- Separates an infrared lamp from the receiver beside it. Both look down through the belly of a toy quadcopter to notice a hand.
- Millimetres; x and y from the aircraft's middle; z up from the underside of the belly's floor.
- Floor: 0.8 thick, with an opening 8.9 × 5.5 centred at (0, 4.6) that runs into a round one of 5.4 at (0, 9.7).
- Circuit board: underside at z 3.2. It is screwed down after this part is laid in.
- Receiver: 6.8 × 3.0 at (0, 4.6), hanging from the board down to z 0.
- Lamp: a small chip under the board at (0, 9.7).
- No light may pass between the two inside the body.
- Quantity: 200,000 a year.

Light would leak through any gap at the board, so the part has to press against it whatever the tolerances. Soft black TPE does that. The boot is 3.5 mm tall, and its lowest 0.8 mm hangs free in the floor's opening. The other 2.7 mm stands in a space of 2.4 mm between floor and board, and the board's screws squeeze it by 0.3 mm.

It has two cells: one of 7.3 × 3.9 mm round the receiver and one of 3.8 mm round the lamp. At least 1.25 mm of rubber stands between them; the outer walls are 0.7 mm.

The outline fills the floor's opening with 0.1 mm of room and ends flush with the belly. A flange 0.5 mm wide and 0.8 mm thick rests on the floor, so the boot can't be pushed out and needs no glue.

It is injection moulded, parted round the flange, with both cells on cores in one half.

CAD program (FreeCAD, mm):

```python
"""Eye boot. Black rubber, with one cell for the belly's lamp and one for its receiver. It is squeezed between the floor and the board,
so that no light passes from one to the other, and it ends flush with the belly. The brief's z 0 lies at z = 10.8 here."""

import FreeCAD as App
import Part
from FreeCAD import Vector

THIN_WALL = 0.8
FLOOR_Z = 10.8  # underside of the belly's floor
BOARD_Z = 14.0
BOARD_T = 0.8
BELLY_LAMP, BELLY_RECEIVER, BOOT_HOLE_D, BOOT_WALL, BOOT_FLANGE, BOOT_SQUEEZE = (0, 9.7), (0, 4.6), 3.8, 0.7, 0.5, 0.3
RECEIVER_W = 6.8
RECEIVER_H = 3.0
BOARD_TOP = BOARD_Z + BOARD_T
FLOOR_TOP = FLOOR_Z + THIN_WALL


def boot_cells(z, height, more=0.0):
    """The two cells of the eye boot, grown by more."""
    width = RECEIVER_W + 0.5 + 2 * more
    depth = RECEIVER_H + 0.9 + 2 * more
    x, y = BELLY_RECEIVER
    receiver = Part.makeBox(width, depth, height, Vector(x - width / 2, y - depth / 2, z))
    upright = [e for e in receiver.Edges if e.BoundBox.ZLength > height / 2]
    receiver = receiver.makeFillet(0.4 + more, upright)
    lamp = Part.makeCylinder(BOOT_HOLE_D / 2 + more, height, Vector(*BELLY_LAMP, z))
    return receiver.fuse(lamp).removeSplitter()


boot = boot_cells(FLOOR_Z, BOARD_Z + BOOT_SQUEEZE - FLOOR_Z, BOOT_WALL)
boot = boot.fuse(boot_cells(FLOOR_TOP, THIN_WALL, BOOT_WALL + BOOT_FLANGE)).removeSplitter()
boot = boot.cut(boot_cells(0, BOARD_TOP)).removeSplitter()

result = boot
Part.show(result)
```
